This part straddles a servo and is turned by it, carrying the next link of a robot finger. Datum: the joint's axis; mm.

- Two 22 mm discs, outer faces 41.5 apart, each with eight M2 threads on a 16 circle. A 7.8 mm pilot stands 2 proud of one, and a 7.4 mm cap with its screw 2.7 proud of the other. The part must go on with both discs fitted.
- The servo's corners turn at 18.6 radius inside it, and leads bow out to about 22. Swing: ±90°.
- Next link, square to the finger, held by M2 screws from outside that must not stand out inside: either four on a 16 circle at 45° with an 8 mm centre hole, or four at ±7.5 across and ±14 along the axis.
- A lead is tied to one cheek's edge, 18 from the axis, with a 1.8 × 0.9 strap.
- Load: 50 N in any direction, 149.5 from the axis.
- Quantity: 180 a year.

The pilot and the cap decide the cheeks. With closed holes they would have to spread by more than 4 mm to pass both, so each ends in an open, 8 mm wide notch and slides on from the side. Five screws round the closed half hold it.

I bend a U from 2 mm 5052-H32 sheet, 23 mm wide and 41.5 mm inside. The long cheeks spring over the discs' edges and take up a few tenths of bending error, so nothing needs milling to fit.

The web's inside is 25.5 mm from the axis, clear of the servo's corners and the bowed leads. Both screw patterns are tapped straight into the web, so one part serves either link and no nuts are needed inside.

Each cheek also has an 8 mm window and seven 2.2 mm holes. One of these takes the lead's strap; the row beside the bend is drilled after bending. I estimate about 160 MPa in the web under the shove, against 193 at yield, to be tested.

The model, in build123d:

```python
"""Hinge bracket. Straddles a servo; z is the joint's axis, the web lies toward -x."""

from math import cos, radians, sin
from build123d import *

CASE_H = 35.5
DISC_T = 2.5
DISC_PCD = 16
WASHER_T = 0.5
DISC_BACK = CASE_H / 2 + WASHER_T  # middle of the servo to the back of either disc
FACE = DISC_BACK + DISC_T  # middle of the servo to the face of either disc
PILOT_HOLE = 8
SHEET, BEND_R = 2, 2
HINGE_W, HINGE_WEB, EAR, EAR_R, NOTCH_R = 23, 27.5, 3.5, 3, 1.5  # HINGE_WEB: axis to the outside of the web
CHEEK_ANGLES = (90, 135, 180, 225, 270)
WINDOW_X, WINDOW_D = -15.5, 8
SPARE_HOLES, SPARE_D = [(x, y) for x in (-12, -18) for y in (-8, 8)], 2.2
HEEL_HOLES = [(-21.5, y) for y in (-4, 0, 4)]  # a row of spare holes beside the bend
WEB_ANGLES = (45, 135, 225, 315)  # screws between two webs
FOOT_HOLES = [(y, z) for y in (-7.5, 7.5) for z in (-14, 14)]
M2 = 2
CLEAR_M2 = 2.4


def polar(r, angle):
    return r * cos(radians(angle)), r * sin(radians(angle))


def on_disc(angles):
    return [polar(DISC_PCD / 2, a) for a in angles]


def channel_section(web, lip, inside):
    """A bent U in the xz plane: its web's outside at x = web, its legs ending at x = lip."""
    way = 1 if lip > web else -1
    with BuildSketch(Plane.XZ) as section:
        for x, half, radius, mode in ((web, inside / 2 + SHEET, BEND_R + SHEET, Mode.ADD), (web + way * SHEET, inside / 2, BEND_R, Mode.SUBTRACT)):
            with Locations((lip, 0)):
                RectangleRounded(2 * abs(lip - x), 2 * half, radius, mode=mode)
        split(bisect_by=Plane((lip, 0, 0), z_dir=(-way, 0, 0)))
    return section.sketch


with BuildPart() as bracket:
    extrude(channel_section(-HINGE_WEB, EAR, 2 * FACE), amount=HINGE_W / 2, both=True)
    fillet(bracket.edges().filter_by(Axis.Z).group_by(Axis.X)[-1], EAR_R)
    with BuildSketch():
        with Locations((EAR, 0)):
            SlotCenterToCenter(2 * EAR, PILOT_HOLE)
        with Locations((WINDOW_X, 0)):
            Circle(WINDOW_D / 2)
        with Locations(*on_disc(CHEEK_ANGLES)):
            Circle(CLEAR_M2 / 2)
        with Locations(*SPARE_HOLES, *HEEL_HOLES):
            Circle(SPARE_D / 2)
    extrude(amount=FACE + SHEET, both=True, mode=Mode.SUBTRACT)
    mouth = bracket.edges().filter_by(Axis.Z).group_by(Axis.X)[-1].filter_by_position(Axis.Y, -PILOT_HOLE / 2 - 1, PILOT_HOLE / 2 + 1)
    fillet(mouth, NOTCH_R)
    with BuildSketch(Plane.YZ.offset(-HINGE_WEB)):
        Circle(PILOT_HOLE / 2)
        with Locations(*on_disc(WEB_ANGLES), *FOOT_HOLES):
            Circle(M2 / 2)  # tapped
    extrude(amount=SHEET, mode=Mode.SUBTRACT)

result = bracket.part
```
